- An idler gear between sun and ring in both stages of a small planetary gearbox.
- Sun: 17 teeth, module 0.7, 20°, profile shift 0.25.
- Ring: 46 teeth of the same module, profile shift 0.3, fixed.
- It runs on a hardened 4 mm pin, 11.2 mm from the sun's axis.
- Side room: 9.2 mm between the carrier and a steel washer.
- Pin load in a crash stop: 536 N on average. Speed on the pin: up to 2,660 rpm at light load, 718 rpm in the heavier stage.
- Filled with grease for life; it runs in both directions.
- Six in each gearbox, so 6,000 a year.

Fourteen teeth suit the given pin radius: 0.7 × (46 − 14) / 2 = 11.2 mm, so the ring mesh closes with the same shift of 0.3 on both gears. That shift also avoids undercut and, with the sun's 0.25, opens the sun mesh from 10.85 to 11.2 mm.

The gear turns directly on its pin. A needle bearing would eat into the rim, which is only 2.2 mm thick between bore and tooth roots. The bore is 4.05 mm, for a grease film. At 536 N the pressure is 536 / (4 × 8.4) = 16 MPa, which hardened, ground and greased surfaces can take.

So the blank is turned from 16MnCr5, hobbed and case-hardened, and then bore and faces are ground. The width is 9 mm, which leaves 0.2 mm of side play. Both faces are plain, so the gear fits either way round. The teeth are thinned by 0.03 mm for running play.

CAD program (CadQuery, mm):

```python
"""Planet."""

import math
import cadquery as cq

EDGE = 0.3
MODULE = 0.7
PLANET_TEETH = 14
PLANET_SHIFT = 0.3
BACKLASH = 0.03
PRESSURE_ANGLE = 20
PIN_D = 4
PLANET_W = 9
PLANET_BORE = PIN_D + 0.05


def tip_diameter(module, teeth, shift):
    return module * (teeth + 2 + 2 * shift)


PLANET_D = tip_diameter(MODULE, PLANET_TEETH, PLANET_SHIFT)


def polar(radius, angle):
    return radius * math.cos(math.radians(angle)), radius * math.sin(math.radians(angle))


def flank(module, teeth, shift, backlash, low, high):
    """An involute flank from radius low to high, as (radius, degrees off the tooth's middle)."""
    alpha = math.radians(PRESSURE_ANGLE)
    base = module * teeth / 2 * math.cos(alpha)
    involute = lambda angle: math.tan(angle) - angle
    half = (math.pi / 2 + 2 * shift * math.tan(alpha) - backlash / module) / teeth + involute(alpha)
    start = max(low, base)
    radii = [start + (high - start) * (k / 5) ** 1.5 for k in range(6)]
    return [(r, math.degrees(half - involute(math.acos(min(1, base / r))))) for r in radii]


def gear_sketch(module, teeth, shift, backlash):
    """A spur gear with a tooth on +x."""
    root = module * (teeth - 2.5 + 2 * shift) / 2
    tip = (tip_diameter(module, teeth, shift) + 0.02) / 2
    side, pitch = flank(module, teeth, shift, backlash, root, tip), 360 / teeth
    base, foot = side[0]
    # the root is rounded from the base circle down
    ease = foot + (pitch / 2 - foot) * 0.22
    low = root + (base - root) * 0.25

    wheel = cq.Workplane("XY").moveTo(*polar(base, -foot))
    for middle in (k * pitch for k in range(teeth)):
        rising, falling = ([polar(r, middle + way * a) for r, a in side] for way in (-1, 1))
        wheel = (
            wheel.spline(rising[1:], includeCurrent=True)
            .threePointArc(polar(tip, middle), falling[-1])
            .spline(falling[-2::-1], includeCurrent=True)
            .spline(
                [
                    polar(low, middle + ease),
                    polar(root, middle + pitch / 2),
                    polar(low, middle + pitch - ease),
                    polar(base, middle + pitch - foot),
                ],
                includeCurrent=True,
            )
        )
    return wheel.close()


blank = (
    cq.Workplane("XY")
    .circle(PLANET_D / 2)
    .circle(PLANET_BORE / 2)
    .extrude(PLANET_W)
    .edges("%CIRCLE")
    .chamfer(EDGE)
)
teeth = gear_sketch(MODULE, PLANET_TEETH, PLANET_SHIFT, BACKLASH).extrude(PLANET_W)

result = blank.intersect(teeth)
```
